Design the rod that carries the thrust from the jack's piston to the block that pulls the lifting arm up.

At the rear it joins a piston with an M12 x 1.5 hole, threaded 22 mm deep. It slides through a nut 39 mm long with a 35 mm bore: the first 32.5 mm guide it, and an O-ring follows. The piston travels 107 mm and stops against the nut's inner end. At the front it meets a flat face on the block, with a bore 14 mm wide and 17 mm deep. A 4 mm cross pin runs through the block, 8 mm behind that face.

The thrust is 185 kN at the start of the lift. At full stroke it is about 100 kN, plus 8 kN sideways, acting 23 mm beyond the block's face. The front end is exposed to salt and grit. 2,000 a year.

Length follows from the neighbours: 107 mm of travel, 39 mm of nut and 3 mm so that the block never hits the nut make 149 mm.

At the start, 185 kN on a rod of 34.95 mm is 193 MPa. Full stroke is worse. The side force acts 139.5 mm beyond the guide, so it bends the rod to 266 MPa, and the thrust adds 104. That calls for toughened 42CrMo4. The sliding surface is induction hardened, ground and hard chromed against wear and rust.

The thrust passes through the shoulders at both ends. The M12 stud, 17 mm long, only holds the piston. The front tip is 13.8 mm across and 16 mm long, so it doesn't touch the bottom of its bore, and its cross hole is 4.5 mm for a 4 mm pin. The pin keeps the parts together but can't be sheared by the load.

The nut is pushed on over the rod's front edge, so that edge has to lead the O-ring on. O-rings need a slope of 15 to 20°; a plain 45° chamfer is too steep and can nick the ring. The edge therefore slopes at 20° over 3 mm, down to 32.8 mm across, and is rounded to 1 mm where it meets the sliding surface. With the piston home, the nut ends 107 + 39 = 146 mm along the rod, just where the slope begins, so the O-ring always seals on the full diameter.

CAD program (FreeCAD, mm):

```python
"""Ram."""

import FreeCAD as App
import Part
from FreeCAD import Vector

PLAY = 0.1  # the sliding rod loses half of it, and the tip loses it twice
GAP = 0.5  # the cross hole's play on its pin
FINE = 1.5  # pitch of the stud's thread
LEAD_IN_L, LEAD_IN_DROP, LEAD_IN_R = 3, 1.09, 1  # 20° at the front, for the nut's O-ring, and the rounding of its edge
RAM_D, RAM_L, RAM_THREAD, RAM_STUD, RAM_TIP, RAM_TIP_L, RAM_PIN, RAM_PIN_AT = 35, 149, 12, 17, 14, 16, 4, 8


def rod(d, z0, z1):
    return Part.makeCylinder(d / 2, abs(z1 - z0), Vector(0, 0, min(z0, z1)))


def groove(d, z0, z1):
    return rod(2 * d, z0, z1).cut(rod(d, z0, z1))


def thread_relief(d, z, s, pitch=FINE):
    """DIN 76, from the shoulder at z the way that s points."""
    return groove(d - 1.5 * pitch, z, z + 2 * s * pitch)


def edges_at(shape, z):
    return [e for e in shape.Edges if all(abs(v.Z - z) < 1e-5 for v in e.Vertexes)]


ram_r = (RAM_D - PLAY / 2) / 2
profile = Part.makePolygon([
    Vector(0, 0, 0),
    Vector(ram_r, 0, 0),
    Vector(ram_r, 0, RAM_L - LEAD_IN_L),
    Vector(ram_r - LEAD_IN_DROP, 0, RAM_L),
    Vector(0, 0, RAM_L),
    Vector(0, 0, 0),
])
body = Part.Face(profile).revolve(Vector(0, 0, 0), Vector(0, 0, 1), 360)
body = body.makeFillet(LEAD_IN_R, edges_at(body, RAM_L - LEAD_IN_L))  # where the lead-in meets the sliding surface
body = body.makeChamfer(0.3, edges_at(body, 0))

stud = rod(RAM_THREAD, -RAM_STUD, 0)
stud = stud.makeChamfer(1, edges_at(stud, -RAM_STUD))
stud = stud.cut(thread_relief(RAM_THREAD, 0, -1))

tip = rod(RAM_TIP - 2 * PLAY, RAM_L, RAM_L + RAM_TIP_L)
tip = tip.makeChamfer(1, edges_at(tip, RAM_L + RAM_TIP_L))

pin_hole = Part.makeCylinder(
    (RAM_PIN + GAP) / 2, RAM_TIP, Vector(-RAM_TIP / 2, 0, RAM_L + RAM_PIN_AT), Vector(1, 0, 0)
)

result = body.multiFuse([stud, tip]).cut(pin_hole).removeSplitter()
Part.show(result)
```
